Each roller of a mecanum wheel turns on a fixed pin held between two aluminium plates. The plates have 6.02 mm holes that guide the pin from 27.25 to 31 mm on either side of the roller's middle; there each hole opens into a flat-floored notch, 9.5 mm wide, which takes an M3 x 5 button screw with a 6.9 mm flange. The roller's bronze bore is 6.03 mm and bears on two lands, from 14 to 26.6 mm on each side, greased for life. On an uneven floor the roller presses with up to 1,084 N, as far as 24 mm from its middle. The wheel runs in dry rooms, and 960 pins are used a year.

The bronze needs a hard, smooth, round partner, and ground shafting is sold that way. I buy it at 6 mm h6 with a hard skin, so no grinding is left to do. The shop faces it, chamfers it 0.3 mm and taps the soft core M3 at both ends, 6 mm deep for the 5 mm screws.

The pin is 62 mm long, exactly as far as the notch floors lie apart. The screws tighten against its ends, and their flanges, wider than the holes, keep it in place without squeezing the plates together.

With the load near one end, the bending moment peaks at about 7.7 N·m, some 16 mm from the middle. There the section is solid: 7,700 / 21.2 mm³ = 360 MPa. The tapped holes end further out, where the moment is smaller.

CAD program (build123d, mm):

```python
"""Roller axle. As long as the plates' notches lie apart: its screws are torqued against its ends, and their flanges locate it."""

from typing import NamedTuple
from build123d import *

AXLE_END = 31
AXLE_D = 6  # h6, as the shafting is sold
PITCH = {2.5: 0.45, 3: 0.5, 4: 0.7, 5: 0.8, 6: 1}
TAP_DRILL = {2.5: 2.05, 3: 2.5, 4: 3.3, 5: 4.2, 6: 5}
ON_BASE = (Align.CENTER, Align.CENTER, Align.MIN)


class Drilling(NamedTuple):
    """A hole from 'at' along 'along': drilled to d, then tapped, countersunk or counterbored."""
    at: tuple
    along: tuple
    d: float
    depth: float
    through: bool = True
    tap: float = 0
    tap_depth: float = 0
    sink: float = 0
    bore: float = 0
    bore_depth: float = 0


def tapped(at, along, size, length, through=False):
    return Drilling(at, along, TAP_DRILL[size], length if through else length + 3 * PITCH[size], through, size, length)


def alike(holes):
    """The holes, sorted into patterns of the same sizes."""
    patterns = {}
    for hole in holes:
        patterns.setdefault(hole[2:], []).append(hole)
    return list(patterns.values())


def drill(holes):
    """Cuts the holes into the part that is being built."""
    for pattern in alike(holes):
        hole = pattern[0]
        with Locations(*[Plane(each.at, z_dir=each.along) for each in pattern]):
            Cylinder(hole.d / 2, hole.depth, align=ON_BASE, mode=Mode.SUBTRACT)
            if hole.tap:
                Cylinder(hole.tap / 2, hole.tap_depth, align=ON_BASE, mode=Mode.SUBTRACT)
            if hole.sink:
                Cone(hole.sink / 2, hole.d / 2, (hole.sink - hole.d) / 2, align=ON_BASE, mode=Mode.SUBTRACT)
            if hole.bore:
                Cylinder(hole.bore / 2, hole.bore_depth, align=ON_BASE, mode=Mode.SUBTRACT)


AXLE_EDGE = 0.3
AXLE_HOLES = [tapped((0, 0, end * AXLE_END), (0, 0, -end), 3, 6) for end in (-1, 1)]

with BuildPart() as axle:
    Cylinder(AXLE_D / 2, 2 * AXLE_END)
    chamfer(axle.edges().filter_by(GeomType.CIRCLE), AXLE_EDGE)
    drill(AXLE_HOLES)

result = axle.part
```
